A robot's drive wheel sits inboard of its gear case, and the last gear sits inside the case. We need the axle that joins them, 400,000 a year.

Take the inside of the case's floor as zero, with inboard negative. Two ball bearings, 6 × 13 × 5 mm, lie from −5 to 0 and from −17 to −12. The acetal gear's hub runs from 0 to 5.4 and can have any bore you like; beyond it there is room to 10 mm, within a radius of 11 mm. The ABS wheel hub runs from −17 to −24.8, also with a bore to suit. The axle enters from the gear's side, and the wheel goes on last.

Torque peaks at 0.7 N m. The tyre, of 35 mm radius, carries 18 N at −13.8 and can be pushed sideways with 13 N. Floors are wet with detergent.

Everything inboard has to pass through 6 mm bearings, so the axle gets thinner away from its head. That suits cold heading, which at this number beats turning, and 304 stands the detergent.

The head is a 10 mm flange over a hexagon, 8 mm across flats and 3 mm long. The hexagon turns the soft gear without relying on a press fit, and the flange holds the gear against the first bearing. The hexagon has no draft and is 8 mm across flats over its whole length: a draft of 0.6° toward the flange would narrow it to 7.94 mm there, and a heading die made to that shape would hold it fast. The shank is ground to 6 mm for both bearings.

Beyond the second bearing the end steps down to 5.4 mm over its knurl. The crests pass the bearings freely and then cut into the wheel's hub. This is the weakest section: side push and wheel load together bend it with 13 × 35 + 18 × 3 = 509 N mm, or 33 MPa, and the torque adds 23 MPa in shear. Both are far below the steel's yield. A chamfer leads the end into the hub.

The part in CadQuery (millimetres):

```python
"""Wheel axle."""

import math
import cadquery as cq

AXLE_R, AXLE_HEX, AXLE_HEAD, AXLE_END = 3, 8, (2.4, 5.4), -24
AXLE_FLANGE = (5, 6.6)
KNURL_R, AXLE_STEP = 2.7, -16.8  # the knurl's crests pass through the bearings

axle_shank = [
    (0, AXLE_END),
    (KNURL_R - 0.4, AXLE_END),
    (KNURL_R, AXLE_END + 0.4),
    (KNURL_R, AXLE_STEP - 0.3),
    (AXLE_R, AXLE_STEP + 0.2),
    (AXLE_R, AXLE_HEAD[0]),
    (0, AXLE_HEAD[0]),
]

axle = cq.Workplane("XZ").polyline(axle_shank).close().revolve(360, (0, 0, 0), (0, 1, 0))

# straight, so that the heading die lets go of it
head = (
    cq.Workplane("XY", origin=(0, 0, AXLE_HEAD[0]))
    .polygon(6, 2 * AXLE_HEX / math.sqrt(3))
    .extrude(AXLE_HEAD[1] - AXLE_HEAD[0])
)
flange = (
    cq.Workplane("XY", origin=(0, 0, AXLE_HEAD[1]))
    .circle(AXLE_FLANGE[0])
    .extrude(AXLE_FLANGE[1] - AXLE_HEAD[1])
)

result = axle.union(head).union(flange)
```
